Two webbing straps, 35 x 0.8 mm, wind on this drum to raise a projector. They are centred 104 mm either side of its middle, pull 160 N each, and end in a sewn-in pin that makes them 8 mm thick. Each must store 1,560 mm of travel plus two spare turns within a radius of 30 mm. Loose side discs need stops at 124 mm on both sides and at 84 mm on one; a gear wheel backs the disc at 84 mm on the other, and drives through a 6 mm cross pin 67 mm from the middle, with up to 17 N m. Ball bearings 26 mm across and 8 mm wide fit in the ends, between walls 272 mm apart. Yearly need: 1,000.

I start from the coil. Travel and two spare turns make about 1.82 m of strap; at 0.8 mm thick, that fills the ring from 20 to 29.4 mm radius. So the drum is 40 mm in diameter, which is also a stock tube and a standard circlip size.

The tube is 6061 aluminium with an 8 mm wall, sawn to 266 mm and turned, which leaves 3 mm to each wall. Its 24 mm bore opens to a bearing seat at each end, with 7 mm of metal around it. Three circlip grooves, 37.5 mm in diameter, stop the discs.

Each strap has one slot, 37 x 4 mm. The strap is fed in at the open end and out through the slot, and its 8 mm end can't follow. The webbing that holds the projector bends over the slots' edges, and sharp ones could cut it, so they are rounded to 1 mm, inside and out. This widens a slot's inner mouth to 5.5 mm, which still stops the 8 mm end. Both slots face the same way, so the straps wind in step. At 17 N m the cross pin presses on each wall with about 530 N, or 11 MPa.

CAD program (FreeCAD, mm):

```python
"""Drum. Along z, with the wheel's end at +z. Each strap passes out through a slot, and the pin sewn into its end stays inside."""

import FreeCAD as App
import Part
from FreeCAD import Vector

SHEET = 2
SIDES = (-1, 1)
CORNERS = [(i, j) for i in SIDES for j in SIDES]
STRAP_W = 35
STRAP_Y = 104
DRUM_D = 40
DRUM_BORE = 24
DRUM_Y = 133
DRUM_SLOT = (STRAP_W + 2, 4)
SLOT_R = 1  # rounds the edges that the straps bend over
SPOOL_W = 36
CIRCLIP, GROOVE_W = (37.5, 47, 1.75), 1.85  # DIN 471 for a 40 shaft
CIRCLIPS = [(j * STRAP_Y + k * (SPOOL_W / 2 + SHEET), k) for j, k in CORNERS if (j, k) != (1, -1)]  # the wheel backs the fourth flange
FACE = 10
WHEEL_HUB = (52, 14)
DRIVE_PIN = (6, 50)
WHEEL_Y = STRAP_Y - SPOOL_W / 2 - SHEET
DRIVE_PIN_Z = FACE + WHEEL_HUB[1] / 2
BEARING = (10, 26, 8)
CHAMFER = 0.5
SEAT = BEARING[1] - 0.01


def make_ring(bore, outside, height, z=0):
    base = Vector(0, 0, z)
    return Part.makeCylinder(outside / 2, height, base).cut(Part.makeCylinder(bore / 2, height, base))


def make_slot(z):
    r = DRUM_SLOT[1] / 2
    h = DRUM_SLOT[0] / 2 - r
    a, b = Vector(0, r, z - h), Vector(0, r, z + h)
    c, d = Vector(0, -r, z + h), Vector(0, -r, z - h)
    outline = Part.Wire([
        Part.LineSegment(a, b).toShape(),
        Part.Arc(b, Vector(0, 0, z + h + r), c).toShape(),
        Part.LineSegment(c, d).toShape(),
        Part.Arc(d, Vector(0, 0, z - h - r), a).toShape(),
    ])
    return Part.Face(outline).extrude(Vector(-DRUM_D, 0, 0))


drum = make_ring(DRUM_BORE, DRUM_D, 2 * DRUM_Y, -DRUM_Y)
for z in (DRUM_Y - BEARING[2], -DRUM_Y):
    drum = drum.cut(Part.makeCylinder(SEAT / 2, BEARING[2], Vector(0, 0, z)))
end_edges = [e for e in drum.Edges if abs(abs(e.CenterOfMass.z) - DRUM_Y) < 1e-4]
drum = drum.makeChamfer(CHAMFER, end_edges)
for z, way in CIRCLIPS:
    drum = drum.cut(make_ring(CIRCLIP[0], DRUM_D, GROOVE_W, min(z, z + way * GROOVE_W)))

pin_hole = Part.makeCylinder(
    DRIVE_PIN[0] / 2, 2 * DRUM_D, Vector(-DRUM_D, 0, WHEEL_Y - DRIVE_PIN_Z), Vector(1, 0, 0)
)

for j in SIDES:
    drum = drum.cut(make_slot(j * STRAP_Y))
for j in SIDES:  # a slot's long edges, inside and out; the round runs on about its ends
    long_edges = []
    for edge in drum.Edges:
        c = edge.CenterOfMass
        if c.x < 0 and abs(c.y) < DRUM_SLOT[1] and abs(c.z - j * STRAP_Y) < 1:
            long_edges.append(edge)
    drum = drum.makeFillet(SLOT_R, long_edges)

result = drum.cut(pin_hole)
Part.show(result)
```
